Carry a robot's power and control units on one tray that is wired on the bench, then lowered into the hull. Its underside is out of reach afterwards. Datum: the tray's centre; x across, y aft.

The floor is flat from y -110 to 86, between walls at x ±222. The hatch above it is open over x ±202, y -87 to 102. M5 studs stand on the floor at x ±186, y ±75, each with a weld foot 6.5 mm across.

M5 fixings:
- main fuse: x 133, y -70 and 6
- bus bars: x 62 and 96, y -70 and 6
- contactor: x 68 and 134, y 60
- radio: x -130, y ±53
- charge fuse: x -13 and 37, y -68

The control board has M3 fixings at x -77 and 33, y -47 and 73, and needs air beneath it.

Everything weighs 0.8 kg; kerb drops give 7 g. 25 a year.

Since nobody can hold a nut underneath, every unit stands on a stud pressed into the sheet, and the board on pressed-in standoffs. Their heads end flush with its underside, so they would allow a flat plate too. The deck is raised to keep the units off a floor that kerbs can dent, and out of any water that gets in.

The tray is a low hat section, folded from one 2 mm blank of 5052-H32. The deck spans 344 mm between its legs, is 168 long and stands 19 mm clear of the floor. The load is small: 0.8 kg and the deck's own 0.3 kg at 7 g are 76 N, and 76 x 344 / 8 N mm on a 168 x 2 mm section gives 29 MPa.

Feet reach 26 mm beyond the legs, over the floor studs. Their holes are 7.5 mm, not 5.5, because the feet lie directly on the floor and must drop over the 6.5 mm weld feet.

The laser cuts all the deck's holes in the same pass: twelve of 5 mm for the pressed studs and four of 4.2 mm for the standoffs.

The part in CadQuery (millimetres):

```python
"""Electronics tray."""

import cadquery as cq

SIDES = (-1, 1)
SHELL_T = 3
BELLY_Z = 74
FLOOR_Z = BELLY_Z + SHELL_T
SOCKET_X = (20, -40)
TRAY_T = 2
TRAY_R = 2
DECK_Y, DECK_L, DECK_X, DECK_FOOT, DECK_Z, DECK_STUDS = 602, 168, 172, 28, 98, (372, 150)
STUD_D = 5
STANDOFF_D = 4.2
WELD_STUD_HOLE = 7.5
FUSE_AT = (133, 570)
FUSE = (26, 90, 20)
CHARGE_FUSE_AT = (SOCKET_X[0] - 8, 534)
CHARGE_FUSE = (20, 64, 18)
BAR_X = (62, 96)
BAR_Y = 570
BAR = (22, 90, 16)
CONTACTOR_AT = (101, 662)
CONTACTOR = (36, 80, 55)
RADIO_AT = (-130, 602)
RADIO = (64, 120, 24)
UNIT_EAR = 14
BOARD_AT = (-22, 615)
BOARD_HOLES = (110, 120)


def corners_of(width, length, x=0, y=0):
    return [(x + i * width / 2, y + j * length / 2) for i in SIDES for j in SIDES]


def ear_holes(size, x=0, y=0, crosswise=False):
    """The two fixing holes of an electric unit."""
    reach = size[1] / 2 - UNIT_EAR / 2
    return [(x + k * reach, y) if crosswise else (x, y + k * reach) for k in SIDES]


UNIT_STUDS = [*ear_holes(FUSE, *FUSE_AT), *[p for x in BAR_X for p in ear_holes(BAR, x, BAR_Y)], *ear_holes(CONTACTOR, *CONTACTOR_AT, True),
              *ear_holes(RADIO, *RADIO_AT), *ear_holes(CHARGE_FUSE, *CHARGE_FUSE_AT, True)]
BOARD_SCREWS = corners_of(*BOARD_HOLES, *BOARD_AT)


def hat(half, foot, height):
    """The underside of a hat section."""
    return [(-half - foot, 0), (-half, 0), (-half, height), (half, height), (half, 0), (half + foot, 0)]


DECK_RISE = DECK_Z - TRAY_T - FLOOR_Z
DECK_LINE = hat(DECK_X, DECK_FOOT, DECK_RISE)
DECK_TOP = [(x, z + TRAY_T) for x, z in hat(DECK_X + TRAY_T, DECK_FOOT - TRAY_T, DECK_RISE)]
DECK_HOLES = ((corners_of(*DECK_STUDS, y=DECK_Y), WELD_STUD_HOLE), (UNIT_STUDS, STUD_D), (BOARD_SCREWS, STANDOFF_D))

tray = cq.Workplane("XZ").polyline(DECK_LINE + DECK_TOP[::-1]).close().extrude(DECK_L / 2, both=True)

# bends: the outer side of each has the larger radius
inner, outer = TRAY_R, TRAY_R + TRAY_T
bends = [*zip(DECK_LINE[1:-1], (outer, inner, inner, outer)), *zip(DECK_TOP[1:-1], (inner, outer, outer, inner))]
for (x, z), radius in bends:
    tray = tray.edges(cq.selectors.NearestToPointSelector((x, 0, z))).fillet(radius)

for places, diameter in DECK_HOLES:
    tray = (
        tray.copyWorkplane(cq.Workplane("XY"))
        .pushPoints([(x, y - DECK_Y) for x, y in places])
        .circle(diameter / 2)
        .cutThruAll()
    )

result = tray
```
